Columns hold the top plate of a racing quadcopter above its bottom plate. All are alike.

- Distance between the plates, face to face: 35 mm.
- An M3 screw enters each end, 6 mm deep at the bottom and up to 6.5 mm at the top.
- The edge of a camera wall stands 3.0 mm from the axis of some columns, and they mustn't touch.
- That wall is 35.04 mm high and must be lightly nipped between the same plates, so the columns must agree closely in length.
- Load: the battery presses on the top plate with 25 N, shared by four columns, and crashes add knocks from the side.
- Light, and fit for wet grass.
- 24,000 a year.

At about 6 N each the columns hardly feel the battery. The screw threads and the length settle the part.

I turn it from 5 mm bar in aluminium 6061-T6. That leaves 1 mm of wall outside an M3 thread and 0.5 mm of air to the camera wall. Both ends are faced to 35 mm, since a column 0.04 mm too long takes away the nip.

Each end is drilled 11 mm deep and tapped for 8 mm, so the 6.5 mm screw never reaches the end of the thread and the tap has room for chips. The middle 13 mm stay solid. A 90-degree countersink starts the screw, and 0.2 mm chamfers take the burr off the rims. Both ends are the same, so it can't be fitted upside down. Anodising protects it outdoors.

The part in FreeCAD (millimetres):

```python
"""Standoff."""

import FreeCAD as App
import Part
from FreeCAD import Vector

M3 = 3
STANDOFF_D, STANDOFF_L = 5, 35
STANDOFF_THREAD, STANDOFF_DRILLED, TAP_DRILL = 8, 11, 2.5
STANDOFF_EDGE = 0.2

standoff = Part.makeCylinder(STANDOFF_D / 2, STANDOFF_L)
rims = [e for e in standoff.Edges if isinstance(e.Curve, Part.Circle)]
standoff = standoff.makeChamfer(STANDOFF_EDGE, rims)

for end, inward in (
    (Vector(0, 0, STANDOFF_L), Vector(0, 0, -1)),
    (Vector(0, 0, 0), Vector(0, 0, 1)),
):
    standoff = standoff.cut(Part.makeCylinder(TAP_DRILL / 2, STANDOFF_DRILLED, end, inward))
    standoff = standoff.cut(Part.makeCylinder(M3 / 2, STANDOFF_THREAD, end, inward))
    # 90 degree countersink
    standoff = standoff.cut(
        Part.makeCone(M3 / 2 + STANDOFF_EDGE, M3 / 2, STANDOFF_EDGE, end, inward)
    )

result = standoff.removeSplitter()
Part.show(result)
```
